Twelve pistons in a hand pipette must move as one, and this bar carries them. Take the centre of its top face as datum, x along the row.

- A guide rod stands on the top face at the centre, with a 4 mm shoulder and a 5 mm long M3 stud. It alone guides the bar, but being round it leaves the bar free to turn. Setting the volume twists the rod with up to 15 N·mm.
- At rest, a spring holds the top face against a fixed 7 mm ring round the rod with about 5 N.
- The pistons are 4 mm, at 9 mm pitch, 99 mm between the end ones. Their tops sit 4.5 mm below datum, their heads are 1.65 mm high, and they must float sideways. Each slides in a fixed 4.1 mm guide, 2.5 mm long, with its top 29.5 mm below datum and a 4.3 mm bore below it.
- A flat 0.2 mm spring clip under the bar holds the heads. Its seven M2 × 4 screws are at y 5.5, x 0, ±18, ±36 and ±45.
- Four fixed 4 mm posts pass through at x ±27, y ±5.1.

The bar travels 19 mm down. The frame lies 28 mm below datum, and the housing is 111.6 × 17.6 mm inside with round ends. Seal drag totals about 1 N. It is autoclaved at 121 °C. Yearly need: 3,000.

All twelve pistons have to start from one plane, so their seats are pockets in a single milled bar, cut with the other holes in one set-up.

The pockets are 4.5 mm wide, and the clip's 2.8 mm slots pass the pistons' 2.6 mm necks, which gives each piston at least 0.1 mm of float all round. They are 1.5 mm deep under a 1.65 mm head, so the head stands 0.15 mm proud. The clip's fingers bend by that much and press every piston against its pocket floor, without end play.

At 6 mm thick, the bar holds the whole 5 mm stud and keeps its underside flat for the clip. With clip and screw heads it still clears the frame at the bottom of the stroke.

The post holes are 4.4 mm, 0.2 mm clear all round, because the rod does the guiding. It does not stop the bar turning. At rest the posts do, at the latest after 0.2 × 49.5 / 27 = 0.37 mm at the end pistons, which can lean about 0.1 / 2.5 × 23.5 = 0.9 mm in their guides. Lower in the stroke the 4.3 mm bores hold the pistons straighter, so an end piston turns the bar back and takes up to 15 / 49.5 = 0.3 N sideways. The 16 mm width leaves 0.7 mm outside those holes and 0.8 mm to the housing on each side. The length of 106 mm leaves 1.25 mm beyond the end pockets.

Aluminium 6061 keeps the moving weight low. It is hard-anodised.

The model, in FreeCAD:

```python
"""Piston bar. Its origin is the centre of the underside, z up, so the datum on the top face is at z = 6."""

import math

import FreeCAD as App
import Part
from FreeCAD import Vector

CHANNELS, PITCH = 12, 9  # mates: pitch 9 of tip racks and 96-well plates
ROW = [PITCH * (i - (CHANNELS - 1) / 2) for i in range(CHANNELS)]
FLAT_W = 16
PASS_D = 4.5
BAR_H = 6
BAR_L = 106
POCKET_H = 1.5
POST_D = 4
POST_X = 27
POST_Y = 5.1
POST_PLAY = 0.4
STUD_D = 3
POSTS = [(sx * POST_X, sy * POST_Y) for sx in (-1, 1) for sy in (-1, 1)]
CLIP_SCREWS = [(x, 5.5) for x in (-45, -36, -18, 0, 18, 36, 45)]  # one beside every finger
SLEEVE_L = 114
SLEEVE_W = 20
END_X = (SLEEVE_L - SLEEVE_W) / 2
SCREW_D = 2


def line(x1, y1, x2, y2):
    return Part.makeLine(Vector(x1, y1, 0), Vector(x2, y2, 0))


def arc(x, start, end):
    circle = Part.Circle(Vector(x, 0, 0), Vector(0, 0, 1), FLAT_W / 2)
    return Part.ArcOfCircle(circle, start, end).toShape()


def hole(x, y, d):
    return Part.makeCylinder(d / 2, BAR_H + 2, Vector(x, y, -1))


# Slot outline with its round ends cut flat at BAR_L
r = FLAT_W / 2
end = BAR_L / 2
a = math.acos((end - END_X) / r)
end_y = r * math.sin(a)
outline = Part.Wire([
    arc(END_X, a, math.pi / 2),
    line(END_X, r, -END_X, r),
    arc(-END_X, math.pi / 2, math.pi - a),
    line(-end, end_y, -end, -end_y),
    arc(-END_X, math.pi + a, 3 * math.pi / 2),
    line(-END_X, -r, END_X, -r),
    arc(END_X, 3 * math.pi / 2, 2 * math.pi - a),
    line(end, -end_y, end, end_y),
])
bar = Part.Face(outline).extrude(Vector(0, 0, BAR_H))

cuts = [Part.makeCylinder(PASS_D / 2, POCKET_H, Vector(x, 0, 0)) for x in ROW]
cuts += [hole(x, y, POST_D + POST_PLAY) for x, y in POSTS]
cuts += [hole(x, y, SCREW_D) for x, y in CLIP_SCREWS]
cuts.append(hole(0, 0, STUD_D))

result = bar.cut(cuts)
Part.show(result)
```
